Below the water line, a rigid plastic housing is screwed down over an opening in a boat's floor. The joint needs a seal that can be renewed when the housing comes out.

Measure from the centre of the opening. It is 110 × 61 mm with 12.5 mm corner radii. The housing's flange overlaps it by 15 mm on three sides and by 39 mm on the fourth, one of the long sides. Ten M4 screws pass through the joint: at ±14 and ±42 mm along the length on lines 38 mm either side of the middle, and at ±62.5 mm on the middle line.

The floor is formed plastic sheet, flat but not machined. The water stands about 95 mm above the joint, in lakes and rivers, all year. The screws draw the flange to 1.6 mm above the floor. Yearly need: 100.

The pressure is only about 0.9 kPa, so the seal has to follow an uneven floor more than resist water. A flat ring of 2 mm closed-cell EPDM sponge does that. Drawn down to 1.6 mm it is squeezed by 20%. That takes about 0.05 MPa, or 270 N over the ring's 5360 mm²: under 30 N a screw. Solid EPDM will not do: in so wide and thin a band it needs some 5 MPa, or 2.7 kN a screw, more than threads in a plastic housing hold. The screws are turned down evenly to the 1.6 mm gap, not to a torque. EPDM suits lasting contact with water and weather.

The ring is 15 mm wide all round, 140 × 91 mm outside. On the side where the flange is wider I keep the same 15 mm, so the screws squeeze an even band and no rubber lies far from a screw.

The ten holes are 4.5 mm and sit in the middle of the band, with just over 5 mm of rubber on either side. The screws also keep the ring in place.

It is laser-cut from sheet, since 100 a year do not need a cutting die.

The part in OpenSCAD (millimetres):

```openscad
// Trunk gasket; the trunk is the housing. The centre of the opening is at x = -7, y = 19.5, and the flange's wider side lies toward -y.

$fn = 96;

CLEAR_M4 = 4.5;  // ISO 273 clearance hole
TRUNK_X = [-62, 48];
TRUNK_Z = [-50, 11];
TRUNK_R = 12.5;
TRUNK_LAP = 15;
TRUNK_SEAL = 2;
MID_X = (TRUNK_X[0] + TRUNK_X[1]) / 2;
MID_Z = (TRUNK_Z[0] + TRUNK_Z[1]) / 2;
TRUNK_SCREWS = [
    for (k = [-1.5, -0.5, 0.5, 1.5], z = [TRUNK_Z[0] - TRUNK_LAP / 2, TRUNK_Z[1] + TRUNK_LAP / 2])
        [MID_X + k * 28, z],
    for (x = [TRUNK_X[0] - TRUNK_LAP / 2, TRUNK_X[1] + TRUNK_LAP / 2])
        [x, MID_Z]
];

// The trunk's well seen from above, grown by lap.
module trunk_plan(lap = 0) {
    translate([MID_X, -MID_Z])
        offset(r = TRUNK_R + lap)
            square([TRUNK_X[1] - TRUNK_X[0] - 2 * TRUNK_R,
                    TRUNK_Z[1] - TRUNK_Z[0] - 2 * TRUNK_R], center = true);
}

linear_extrude(TRUNK_SEAL)
    difference() {
        trunk_plan(TRUNK_LAP);
        trunk_plan();
        for (p = TRUNK_SCREWS)
            translate([p[0], -p[1]])
                circle(d = CLEAR_M4);
    }
```
